- Job: a swinging end stop for a robot's turret. It must let the turret turn 180° both ways and halt it within 5° after that.
- Datum: the pivot axis, which is horizontal and points outward from the turret axis; y is up.
- Pivot: a fixed journal of 37.4 mm. There are 21 mm between the pad behind and the journal's 48 mm collar.
- Buffers: two fixed urethane sleeves, 64 mm in diameter, on 40 mm steel bushes, centred at (±77.8, 44.6).
- Striker: a lug under the turret, 30 mm wide, with its lower edge at y = 120. It passes in the plane in front of the pad, 240 mm from the turret axis, and pushes the part over onto the far buffer.
- The turret's underside passes at y = 168, and a boss for its motor's screws at y = 156.
- Worst load: 4,900 N m of turret torque.
- Dust and coolant splash; 1,500 a year.

The lug pushes sideways with 4,900 / 0.24 = 20.4 kN. I make the part a tapered lever, 38 mm in radius at the pivot and 14 mm at a nose 136 mm above it. Upright it reaches 150 mm, 6 mm under the lowest boss that passes over it.

It leans 19° either way before its flank lies on a buffer. The lug's edge then meets the other flank 8.5 mm past centre, which is 182° of turret travel. That flank slopes 29°, so it takes 23 kN on a lever of 116 mm, and the buffer takes 48 kN at 56 mm.

The 182° is the first touch. Each millimetre that the buffer gives lets the turret on by about 0.6°, so the 5° are kept only while it gives no more than 5 mm under 48 kN. Squeezed so far, it meets the flank on 20 × 34 mm, which makes 48,000 / 680 = 70 MPa. Urethane of 95 Shore A bears only about 30 there, so it gives more, and the dog as drawn misses the 5°: with all 12 mm crushed, the turret gets to about 189°. The buffers must change: widen the steel inside the sleeve to 56 mm, which leaves 4 mm of urethane, and keep the bush's 40 mm foot in the base. Even crushed flat, that lets the turret on by only 4 × 0.6 = 2.4°, to 184.4°.

The worst section is at the buffer, about 55 mm wide. In 20 mm plate it bends at 1.4 × 10⁶ / (20 × 55² / 6) = 140 MPa. S355 at this thickness yields at 345.

The profile is flat, so it is laser-cut, then tumbled and painted. The 38 mm bore leaves 0.6 mm of play, so the dog falls over freely, and 19 mm of metal round the pivot.

The model, in build123d:

```python
"""Stop dog."""

import math
from typing import NamedTuple
from build123d import *

PITCH = {3: 0.5, 4: 0.7, 5: 0.8, 6: 1, 8: 1.25, 10: 1.5, 12: 1.75, 16: 2, 20: 1.5}
DRILL_POINT = math.tan(math.radians(20))
HERE = Location()


def up(height):
    return Pos(0, 0, height)


def outline(corners):
    """A closed outline through corners (u, v) or (u, v, radius)."""
    ends = []
    for k, corner in enumerate(corners):
        before, here, after = (Vector(*corners[(k + i) % len(corners)][:2]) for i in (-1, 0, 1))
        if len(corner) < 3 or not corner[2]:
            ends.append([here])
            continue
        a, b = (before - here).normalized(), (after - here).normalized()
        half = math.acos(a.dot(b)) / 2
        reach = corner[2] / math.tan(half)
        ends.append([here + a * reach, here + (a + b).normalized() * (corner[2] / math.sin(half) - corner[2]), here + b * reach])
    return joined(ends)


def hull(wheels):
    """The outline that a belt takes anticlockwise round circles (u, v, radius); it passes inside those of negative radius."""
    normals = []
    for (u, v, r), (u2, v2, r2) in zip(wheels, wheels[1:] + wheels[:1]):
        normals.append(math.atan2(v2 - v, u2 - u) - math.acos((r - r2) / math.hypot(u2 - u, v2 - v)))
    ends = []
    for k, (u, v, r) in enumerate(wheels):
        sweep = (normals[k] - normals[k - 1]) % math.tau - (math.tau if r < 0 else 0)
        ends.append([Vector(u + r * math.cos(a), v + r * math.sin(a)) for a in (normals[k - 1] + sweep * i / 2 for i in range(3 if r else 1))])
    return joined(ends)


def joined(ends):
    edges = []
    for here, after in zip(ends, ends[1:] + ends[:1]):
        if len(here) == 3:
            edges.append(Edge.make_three_point_arc(*here))
        if (after[0] - here[-1]).length > 1e-6:
            edges.append(Edge.make_line(here[-1], after[0]))
    return Wire(edges)


def oblong(u0, u1, v0, v1, radius=0):
    return outline([(u0, v0, radius), (u1, v0, radius), (u1, v1, radius), (u0, v1, radius)])


def spun(corners, at=HERE):
    """A body of revolution about the z of a place, from corners (radius, z, rounding)."""
    return at * Solid.revolve(Plane.XZ * Face(outline(corners)), 360, Axis.Z)


def slab(wire, z0, z1, at=HERE):
    return at * Solid.extrude(up(z0) * Face(wire), (0, 0, z1 - z0))


class Flat(NamedTuple):
    """An oblong face about each place, cleared to a height above it."""
    name: str
    places: list
    length: float
    width: float
    height: float
    corner: float = 0

    def shape(self):
        return slab(oblong(-self.length / 2, self.length / 2, -self.width / 2, self.width / 2, self.corner), 0, self.height)


class Hole(NamedTuple):
    """A hole down from each place: drilled "through", "blind", "reamed", "tapped", or a "flat" counterbore."""
    name: str
    places: list
    d: float
    depth: float
    kind: str = "through"
    pitch: float = 0
    beyond: float = 1  # how much deeper the drill goes than the reamer
    point: float = DRILL_POINT

    def drilled(self):
        """Diameter and depth of the drill that goes first."""
        pitch = self.pitch or PITCH.get(self.d, 0)
        return {"tapped": (self.d - pitch, self.depth + 2 * pitch), "reamed": (self.d - 0.3, self.depth + self.beyond)}.get(self.kind, (self.d, self.depth))

    def shape(self):
        d, depth = self.drilled()
        step = [(d / 2, -z) for z in sorted({depth, self.depth}, reverse=True)] if d < self.d else []
        point = 0 if self.kind in ("through", "flat") else d / 2 * self.point
        return spun([(0, 0.01), (0, -depth - point), *step, (self.d / 2, -self.depth), (self.d / 2, 0.01)])


def cut(features):
    """Takes machined features out of the part that is being built."""
    flats = [feature for feature in features if isinstance(feature, Flat)]
    for batch in (*([flat] for flat in flats), [feature for feature in features if feature not in flats]):
        add([place * feature.shape() for feature in batch for place in feature.places], mode=Mode.SUBTRACT)


DOG_THICK = 20
DOG_LENGTH = 136
DOG_HUB_R = 38
DOG_NOSE_R = 14
DOG_PIVOT = 38
DOG_WORK = [Hole("pivot", [up(DOG_THICK)], DOG_PIVOT, DOG_THICK)]


def dog_outline():
    return hull([(0, DOG_LENGTH, DOG_NOSE_R), (0, 0, DOG_HUB_R)])


rim = dog_outline()
thick = DOG_THICK
work = DOG_WORK
windows = ()

with BuildPart() as part:
    with BuildSketch():
        add(Face(rim))
        for window in windows:
            add(Face(window), mode=Mode.SUBTRACT)
    extrude(amount=thick)
    cut(work)

result = part.part
```
